The floor for a small robot's electronics, about 1 kg in all. Positions are (ahead of the rear axle, left of centre) in mm.
- It lies on cross rails centred at −130, 30, 330 and 460, with M4 screws at −85 and 60 across. The frame spans −140 to 470; the right side rail's inner face is at −120.
- Boards, with M3 holes 4 mm inside their edges: 90 × 72 at (−25, −38) and (−25, 36); 60 × 90 at (77, 26); 44 × 44 at (243, −20).
- More M3 screws: (56, −66), (180, −66), (−97, −111), (−97, 53), (228, 56). They're undone from above. The first two hold a terminal strip; the two at −97 hold a panel whose stop button, at (−97, −78), is struck by hand.
- M4 cable clip at (−130, −106).
- Grommets for 12 mm holes: (90, −109), (140, −109), (−80, 27).
- A torso foot stands on the front rail, 448 to 472 ahead and 33 either side.
- A bracket stands on the right rail from 172.
- Loose leads need tying anywhere.
- One a year.

Leads must be tied anywhere, so most of the sheet is an open grid: 7 mm square holes at 10 mm pitch, which leave 3 mm bars and take out about half the metal there. The laser pierces the grid with the outline, and it stays closed round every screw and grommet.

I use 2 mm 5052, painted black. The board and panel screws can't have loose nuts underneath, so 21 holes of 4.2 mm are drilled for M3 clinch nuts.

The sheet is 610 mm long. It runs from the right side rail to 76 mm left of centre, 4 mm past the widest board. At the front a notch 25 mm deep and 74 mm wide clears the torso's foot by 3 to 4 mm. A 6.5 mm lip rests on the right rail and stops 6 mm short of the bracket there.

CAD program (FreeCAD, mm):

```python
"""Deck."""

import math
import FreeCAD as App
import Part
from FreeCAD import Vector

SHEET = 2
CLEAR = {2: 2.4, 2.5: 2.9, 3: 3.4, 4: 4.5, 5: 5.5}  # ISO 273 clearance holes
CLINCH_HOLE = 4.2
RAIL = 20
FRAME_REAR = -140
FRAME_FRONT = 470
FRAME_W = 280
INNER_Y = FRAME_W / 2 - RAIL
CROSS_X = (FRAME_REAR + RAIL / 2, 30, 330, FRAME_FRONT - RAIL / 2)  # middles of the four cross rails
DECK_LEFT = 76
MESH_PITCH, MESH_HOLE, MESH_EDGE = 10, 7, 5
DECK_NOTCH = (25, 74)  # round the torso's foot
DECK_LIP = (306, 6.5)  # lies on the right rail, outboard of stop button and terminal strip
LEAD_CLIP = (CROSS_X[0], -106)  # grips the charging lead
GROMMET = (8, 12, 16, 2)  # bore, hole, lip and its thickness
WHEEL_GROMMETS, BATTERY_GROMMET = {"rear": (90, -109), "front": (140, -109)}, (-80, 27)
GROMMETS = [*WHEEL_GROMMETS.values(), BATTERY_GROMMET]
DECK_SCREWS = [(x, y) for x in CROSS_X for y in (-85, 60)]
PANEL_AT = (-97, -29)
PANEL_L = 138
PANEL_SCREW = PANEL_L / 2 + 13
BOARD_INSET = 4
DRIVER_SIZE, DRIVER_AT = (90, 72), {-1: (-25, -38), 1: (-25, 36)}
CONTROL_SIZE, CONTROL_AT = (60, 90), (77, 26)
SPLITTER_SIZE, SPLITTER_AT = (44, 44), (243, -20)
STRIP_AT = (118, -66)
STRIP_POLES = 12
STRIP_PITCH = 9.5
STRIP_HOLE = (STRIP_POLES + 1) * STRIP_PITCH / 2
RELAY_AT = (207, 56)
RELAY_TAB = 21


def board_holes(size, middle=(0, 0)):
    return [(middle[0] + x * (size[0] / 2 - BOARD_INSET), middle[1] + y * (size[1] / 2 - BOARD_INSET)) for x in (-1, 1) for y in (-1, 1)]


DECK_BOARDS = [(DRIVER_SIZE, DRIVER_AT[-1]), (DRIVER_SIZE, DRIVER_AT[1]), (CONTROL_SIZE, CONTROL_AT), (SPLITTER_SIZE, SPLITTER_AT)]
STRIP_SCREWS = [(STRIP_AT[0] + s * STRIP_HOLE, STRIP_AT[1]) for s in (-1, 1)]
PANEL_SCREWS = [(PANEL_AT[0], PANEL_AT[1] + s * PANEL_SCREW) for s in (-1, 1)]
RELAY_SCREW = (RELAY_AT[0] + RELAY_TAB, RELAY_AT[1])
DECK_NUTS = [*(p for board in DECK_BOARDS for p in board_holes(*board)), *STRIP_SCREWS, *PANEL_SCREWS, RELAY_SCREW]


def mesh_rows():
    """The middles of the deck's square openings, row by row; the mesh is left closed round each screw and grommet."""
    reach = MESH_EDGE + MESH_HOLE / 2
    xs, ys = ([(low + high) / 2 + MESH_PITCH * (k - (count - 1) / 2) for count in [int((high - low - 2 * reach) / MESH_PITCH) + 1] for k in range(count)]
              for low, high in ((FRAME_REAR, FRAME_FRONT), (-INNER_Y, DECK_LEFT)))
    free = lambda x, y: all(max(abs(x - u), abs(y - v)) > MESH_HOLE / 2 + 5 for u, v in [*DECK_SCREWS, LEAD_CLIP, *DECK_NUTS]) and all(math.dist((x, y), p) > GROMMET[2] / 2 + MESH_HOLE for p in GROMMETS)
    notched = lambda x, y: x > FRAME_FRONT - DECK_NOTCH[0] - reach and abs(y) < DECK_NOTCH[1] / 2 + reach
    return [[(x, y) for x in xs if free(x, y) and not notched(x, y)] for y in ys]


def rounded_outline(points, radius):
    """A closed wire through square corners, each rounded to the radius."""
    corners = []
    for i, point in enumerate(points):
        back = (points[i - 1] - point).normalize()
        ahead = (points[(i + 1) % len(points)] - point).normalize()
        middle = point + (back + ahead) * (radius * (1 - math.sqrt(0.5)))
        corners.append((point + back * radius, middle, point + ahead * radius))
    edges = []
    for i, (start, middle, end) in enumerate(corners):
        edges.append(Part.Arc(start, middle, end).toShape())
        edges.append(Part.LineSegment(end, corners[(i + 1) % len(corners)][0]).toShape())
    return Part.Wire(edges)


def deck_plan():
    """The deck's outline and its round holes, as wires."""
    lip_x, lip_y = FRAME_REAR + DECK_LIP[0], -INNER_Y - DECK_LIP[1]
    notch_x, notch_y = FRAME_FRONT - DECK_NOTCH[0], DECK_NOTCH[1] / 2
    corners = [
        (FRAME_REAR, lip_y), (lip_x, lip_y), (lip_x, -INNER_Y), (FRAME_FRONT, -INNER_Y),
        (FRAME_FRONT, -notch_y), (notch_x, -notch_y), (notch_x, notch_y), (FRAME_FRONT, notch_y),
        (FRAME_FRONT, DECK_LEFT), (FRAME_REAR, DECK_LEFT),
    ]
    wires = [rounded_outline([Vector(x, y, 0) for x, y in corners], 3)]
    for places, d in (([*DECK_SCREWS, LEAD_CLIP], CLEAR[4]), (GROMMETS, GROMMET[1]), (DECK_NUTS, CLINCH_HOLE)):
        for x, y in places:
            wires.append(Part.Wire([Part.Circle(Vector(x, y, 0), Vector(0, 0, 1), d / 2).toShape()]))
    return wires


def opening(x, y):
    h = MESH_HOLE / 2
    return Part.makePolygon([Vector(x + u * h, y + v * h, 0) for u, v in ((-1, -1), (1, -1), (1, 1), (-1, 1), (-1, -1))])


plan = deck_plan()
mesh = [opening(*p) for row in mesh_rows() for p in row]
deck = Part.makeFace([*plan, *mesh], "Part::FaceMakerBullseye").extrude(Vector(0, 0, SHEET))

result = deck
Part.show(result)
```
